An air gripper lifts plant pots by the rim with two swinging fingers. This is the single-point one.

Datum: the jaw's pivot, with the jaw level and open.
- The jaw is a bar 8 mm wide that reaches 30 mm out. Its top is 3 mm above the pivot and has M3 threads at 17 and 25 mm.
- It swings down by up to 64°. The pot's middle lies 8 mm inboard of the pivot.
- Rims are 70 to 190 mm across, most of them about 110 mm. The finger must catch under the rim.
- At close spacing it passes through a 30 mm gap in the next gripper's finger and needs 5 mm free on each side.
- The pot pushes the finger outward with up to 18 N at 90 mm below the pivot, or 30 N at 44 mm.
- Wet soil and fertiliser.
- 400 a year, eight to a robot.

A bent strip of 2 mm stainless sheet resists fertiliser and needs only a laser and a press brake. The strip is 14 mm wide, which leaves 8 mm on each side in the neighbour's gap.

The pot pushes the finger off the jaw, so the weak section is at the outer screw. On the widest pot that lies 3 mm below the pivot: 30 N × 41 mm = 1.2 N m on (14 − 3.4) × 2² / 6 = 7.1 mm³, or 173 N/mm². That is below the yield of 304, about 210 N/mm².

The strip runs level to 40 mm, bends down by 16°, runs on for 55 mm and hooks back by 110° into a 7 mm toe. Open, the toe stands 98 mm from the pot's middle, outside a 190 mm rim. Fully closed it stands at 29 mm, inside a 70 mm one. On a 110 mm pot the jaw has swung by about 50°, and the toe then lies nearly flat under the rim.

The part in OpenSCAD (millimetres):

```openscad
// Tongue finger, with the jaw level. x runs outward from the jaw's pivot; z = 0 is the jaw's top, 3 mm above the pivot.

$fn = 96;

CLEARANCE = 3.4;  // M3
JAW_HOLES = [17, 25];
FINGER_THICK = 2;  // sheet is bent at a radius of its thickness
FINGER_ROOT = 12;
FINGER_KNEE = 40;
FINGER_BEND = 16;
FINGER_RUN = 55;
FINGER_HOOK = 110;
FINGER_TOE = 7;
TONGUE_WIDTH = 14;
CORNER = 2;
BEND_STEP = 2;  // degrees per facet
eps = 0.01;

// Angles are measured downward from level.
function along(a) = [cos(a), -sin(a)];
function normal(a) = [sin(a), cos(a)];
function arc(centre, r, from, to) =
    let (n = ceil(abs(to - from) / BEND_STEP))
    [for (i = [0:n]) centre + r * normal(from + (to - from) * i / n)];

toe_angle = FINGER_BEND + FINGER_HOOK;
knee_at = [FINGER_KNEE, -FINGER_THICK];
hook_at = knee_at + FINGER_RUN * along(FINGER_BEND);
toe_at = hook_at + FINGER_TOE * along(toe_angle);

// The bent sheet from the side, in x and z.
module side() {
    inner = FINGER_THICK;
    outer = 2 * FINGER_THICK;
    polygon(concat(
        [[FINGER_ROOT, 0], [FINGER_ROOT, FINGER_THICK]],
        arc(knee_at, outer, 0, FINGER_BEND),
        arc(hook_at, outer, FINGER_BEND, toe_angle),
        [toe_at + outer * normal(toe_angle), toe_at + inner * normal(toe_angle)],
        arc(hook_at, inner, toe_angle, FINGER_BEND),
        arc(knee_at, inner, FINGER_BEND, 0)
    ));
}

// Rounds both corners of an end at x = 0, of a sheet that runs toward +x.
module round_end() {
    translate([0, 0, -eps])
        linear_extrude(FINGER_THICK + 2 * eps)
            for (flip = [0, 1])
                mirror([0, flip])
                    translate([CORNER, TONGUE_WIDTH / 2 - CORNER])
                        difference() {
                            translate([-CORNER - eps, 0])
                                square([CORNER + eps, CORNER + eps]);
                            circle(CORNER);
                        }
}

// At the close pitch it passes between the prongs of the next gripper's fork.
module tongue_finger() {
    difference() {
        rotate([90, 0, 0])
            linear_extrude(TONGUE_WIDTH, center = true)
                side();

        translate([FINGER_ROOT, 0, 0])
            round_end();
        translate([toe_at[0], 0, toe_at[1]])
            rotate([0, toe_angle, 0])
                translate([0, 0, FINGER_THICK])
                    mirror([1, 0, 0])
                        round_end();

        for (x = JAW_HOLES)
            translate([x, 0, -eps])
                cylinder(d = CLEARANCE, h = FINGER_THICK + 2 * eps);
    }
}

tongue_finger();
```
